A drone's battery is lowered into its frame by hand and rests on one of these at each end. Each must carry the pack, lead it in and keep it from shifting.

Distances are from the battery's middle, and heights from the side beam's top face.
- The beam's middle is at 218 mm; it is 28 mm wide. Two 3.4 mm pilot holes for 4.2 mm tapping screws lie on its midline, 24 mm apart.
- The pack's body ends at 160 mm. Its flange reaches 185 mm, and its underside must rest at 17 mm.
- Two ribs on the pack, 60.8 mm apart inside, straddle the part.
- The pack weighs about 15 kg; allow 2 g.
- It is dropped in several times an hour, by gloved hands.
- 40,000 a year.

Everything this part does happens in one cross-section, so I extrude it in 6063, saw it to 60 mm and drill two holes. The length leaves 0.4 mm each side between the pack's ribs, which fixes the pack fore and aft.

The section is 3 mm thick throughout. A foot lies on the beam, an upright lifts a ledge to 17 mm, and a wall hangs 39 mm down from the ledge's inner edge. That wall stands 0.5 mm off the pack's body and leads it in; the corner above it is rounded so that the pack doesn't catch.

Each guide takes about 145 N at 2 g. If all of it sat on the ledge's inner edge, the foot would bend over the beam's edge with 145 × 43.5 / 90 = 70 MPa, well under the alloy's yield. The two screws would then hold about 225 N each.

The model, in build123d:

```python
"""Battery guide. x = 0 is the battery's middle, and the side beam's top face is at z = 748."""

import math
from collections import namedtuple
from functools import cache
from build123d import *

CLEAR = {3: 3.4, 4: 4.5, 5: 5.5, 6: 6.6, 8: 9.0, 10: 11.0}
ADD = Mode.ADD
CUT = Mode.SUBTRACT
DOWN = (0, 0, -1)
Bore = namedtuple("Bore", "at along d depth tap thread ream", defaults=(0, 0, False))  # a hole that is drilled, tapped or reamed


def sin(a):
    return math.sin(math.radians(a))


def tan(a):
    return math.tan(math.radians(a))


ARM_Z = 708
BEAM_H = 80
SIDE_X = 218
FRAME_TOP = ARM_Z + BEAM_H / 2
GUIDE_L = 60
GUIDE_SCREW = 12
BATTERY_Z = 765
BATTERY_L = 320


def outline(points):
    """A face from corners (u, v), or (u, v, radius) where the corner is rounded."""
    if sum(a[0] * b[1] - a[1] * b[0] for a, b in zip(points, [*points[1:], points[0]])) < 0:
        points = points[::-1]
    edges, ends = [], []
    for before, here, after in zip([points[-1], *points[:-1]], points, [*points[1:], points[0]]):
        p, r = Vector(*here[:2]), here[2] if len(here) > 2 else 0
        a, b = (Vector(*before[:2]) - p).normalized(), (Vector(*after[:2]) - p).normalized()
        half = a.get_angle(b) / 2
        ends.append((p + a * (r / tan(half)), p + b * (r / tan(half))))
        edges.append(r and Edge.make_three_point_arc(ends[-1][0], p + (a + b).normalized() * (r / sin(half) - r), ends[-1][1]))
    lines = [Edge.make_line(a[1], b[0]) for a, b in zip(ends, [*ends[1:], ends[0]]) if (a[1] - b[0]).length > 1e-6]
    face = Face(Wire([e for e in edges if e] + lines))
    return face if face.normal_at().Z > 0 else -face


def pad(sketch, start, end, draft=0, mode=ADD, on=Plane.XY):
    """Extrudes a sketch from start to end along the plane's normal; it narrows by the draft on its way."""
    face = on * Pos(0, 0, start) * sketch
    way = on.z_dir * math.copysign(1, end - start)
    return extrude(face if face.normal_at().dot(way) > 0 else -face, abs(end - start), dir=way, taper=draft, mode=mode, clean=False)


def drill(bores):
    """Cuts holes; threads are plain at the major diameter, and a blind hole ends in the drill's point."""
    tools = []
    for b in bores:
        r, major = b.d / 2, (b.tap or b.d) / 2
        step = [(major, b.thread), (r, b.thread)] if 0 < b.thread < b.depth else []
        profile = [(0, -0.5), (major, -0.5), *step, (r if step else major, b.depth), (0, b.depth + 0.6 * r)]
        tools.append(Solid.revolve(Plane(b.at, z_dir=b.along) * (Plane.XZ * outline(profile)), 360, Axis(b.at, b.along)))
    add(tools, mode=CUT)


def guide_section():
    """(x, z): a foot on the side beam, a ledge for the battery's flange and a wall that leads the battery in."""
    x, top = BATTERY_L / 2 + 0.5, BATTERY_Z
    return outline([(SIDE_X + 12, FRAME_TOP), (SIDE_X + 12, FRAME_TOP + 3), (191, FRAME_TOP + 3, 1), (191, top, 2), (x, top, 3), (x, FRAME_TOP - 22), (x + 3, FRAME_TOP - 22), (x + 3, top - 3, 1), (188, top - 3, 1), (188, FRAME_TOP, 2)])


def guide_holes():
    return [Bore((SIDE_X, s * GUIDE_SCREW, FRAME_TOP + 3), DOWN, CLEAR[4], 3) for s in (1, -1)]


@cache
def make_battery_guide():
    with BuildPart() as part:
        pad(guide_section(), -GUIDE_L / 2, GUIDE_L / 2, on=Plane.XZ)
        drill(guide_holes())
    return part.part


result = make_battery_guide()
```
